A worm wheel tilts the camera of an inspection crawler, and must slip when the camera is knocked. This shaft carries the wheel and its slip clutch, and drives a gear train at its other end. Positions count outward from the outer face of its bearings.

- Two ball bearings, bore 4, from -8 to 0.
- Worm wheel with its hub, bore 4.03, from -21 to -8, free to turn on the shaft. It slips at 0.27 N m.
- Next to it a 1.2 mm washer, which must turn with the shaft, then 4.1 mm of disc springs giving 260 N, and an M4 lock nut 5 mm high.
- Outer end: drives a gear of module 0.5 with 29 teeth, 13.25 away, between 0.2 and 4.1. A cover lies at 4.5.
- The nut is set in place, and only the outer end can then be reached to hold the shaft.
- 120 a year.

Gear and shaft are one piece of 316, as a separate gear of 13 mm would need its own key or pin. It is turned, and the 24 teeth are hobbed on its head.

A 6.5 mm collar, 0.5 mm long, bears on the bearing's inner ring and keeps the teeth off the outer one. The nut at the far end draws bearings, wheel, washer and springs together against it, so one 260 N force both sets the clutch and holds the shaft.

A flat 0.5 mm deep runs from the free end to just inside the wheel's bore. It keys the washer, so a slipping wheel can't turn the nut. Even on a 3.5 mm round, the most that fits in the flatted section, 0.27 N m is only 32 MPa.

The thread reaches 1.2 mm past the nut's working face, for adjustment. A 2.5 mm hexagon socket in the gear's end holds the shaft meanwhile.

The model, in CadQuery:

```python
"""Tilt shaft.

The outer end points to +z, and the outer face of the bearings lies at z = 25.5.
"""

from math import acos, cos, degrees, pi, radians, sin, tan
import cadquery as cq

LEAD = 0.3  # lead-in of bores and shaft ends
SEAT_PLAY = 0.05
FINE_M = 0.5
POCKET_X = 25.5
TILT_Z = (36, 29, 29, 24)
TILT_GEAR_X = (25.7, 29.6)
AIM_BACKLASH = 0.025  # of the module, on each gear between worm and camera, where it leaves 0.8 degrees of play
TILT_BEARING = (4, 9, 4)
TILT_BOSS_D = 6.5
DISC_STACK = 4.1
CLUTCH_WASHER = (10, 1.21)
CLUTCH_FLAT = 0.5
CLUTCH_THREAD, TILT_KEY = (6.5, 1.2), (2.5, 2.4)  # the thread each way from the nut's face; a hex key in the gear's end holds the shaft while the nut is set
WORM_X = 6.5
WORM_WHEEL_W = 4


def polar(radius, angle):
    return radius * cos(radians(angle)), radius * sin(radians(angle))


WORM_WHEEL_X = WORM_X - WORM_WHEEL_W / 2
CLUTCH_X = WORM_WHEEL_X - CLUTCH_WASHER[1]
CLUTCH_NUT_X = CLUTCH_X - DISC_STACK
TILT_START = CLUTCH_NUT_X - CLUTCH_THREAD[0]
TILT_BOSS_END = POCKET_X + 0.5
TILT_FLAT_END = WORM_WHEEL_X + 0.5


def spun(*points):
    return cq.Workplane("XZ").polyline(points).close().revolve(360, (0, 0), (0, 1))


def point_of(d):
    return d / 2 * tan(radians(20))


def flank(module, count, backlash):
    """(radius, half angle of a tooth) from root to tip, 20 degree involute."""
    pitch = module * count / 2
    base, root = pitch * cos(radians(20)), pitch - 1.25 * module
    involute = lambda r: degrees(tan(acos(base / r)) - acos(base / r))
    half = lambda r: degrees((pi * module / 2 - backlash) / 2 / pitch) + involute(pitch) - involute(max(r, base))
    return [(r, half(r)) for r in (root, max(base, root + 0.25 * module), pitch, pitch + module)]


def teeth(plane, module, count, backlash):
    """A spur gear's outline, with a tooth on +x."""
    side = flank(module, count, backlash * module)
    outline = plane
    for k in range(count):
        turn = 360 * k / count
        up, down = ([polar(r, turn + s * a) for r, a in side] for s in (-1, 1))
        outline = outline.lineTo(*up[0]) if k else outline.moveTo(*up[0])
        outline = (
            outline.lineTo(*up[1])
            .threePointArc(up[2], up[3])
            .threePointArc(polar(side[3][0], turn), down[3])
            .threePointArc(down[2], down[1])
            .lineTo(*down[0])
        )
    return outline.close()


def key_socket(across, depth, pilot):
    """The room of a broached hexagon socket, with its lead-in and the drilled hole that takes the chips."""
    r = across / 2
    bore = spun((0, 0), (r + LEAD, 0), (r, -LEAD), (r, -pilot), (0, -pilot - point_of(across)))
    flats = cq.Workplane("XY").polygon(6, (across + SEAT_PLAY) / cos(radians(30))).extrude(-depth)
    return bore.union(flats)


d, (key, deep) = TILT_BEARING[0], TILT_KEY
boss_lead = (TILT_BOSS_END - POCKET_X) / 4

shaft = spun(
    (0, TILT_START),
    (d / 2 - LEAD, TILT_START),
    (d / 2, TILT_START + LEAD),
    (d / 2, POCKET_X),
    (TILT_BOSS_D / 2 - boss_lead, POCKET_X),
    (TILT_BOSS_D / 2, POCKET_X + boss_lead),
    (TILT_BOSS_D / 2, TILT_BOSS_END),
    (0, TILT_BOSS_END),
)

gear = teeth(
    cq.Workplane("XY", origin=(0, 0, TILT_BOSS_END)), FINE_M, TILT_Z[3], AIM_BACKLASH
).extrude(TILT_GEAR_X[1] - TILT_BOSS_END)

# the clutch's flat, toward +x
flat = (
    cq.Workplane("XY")
    .box(d, 2 * d, TILT_FLAT_END - TILT_START + 1, centered=(False, True, False))
    .translate((d / 2 - CLUTCH_FLAT, 0, TILT_START - 1))
)

result = (
    shaft.union(gear)
    .cut(flat)
    .cut(key_socket(key, deep, deep + 0.5).translate((0, 0, TILT_GEAR_X[1])))
)
```
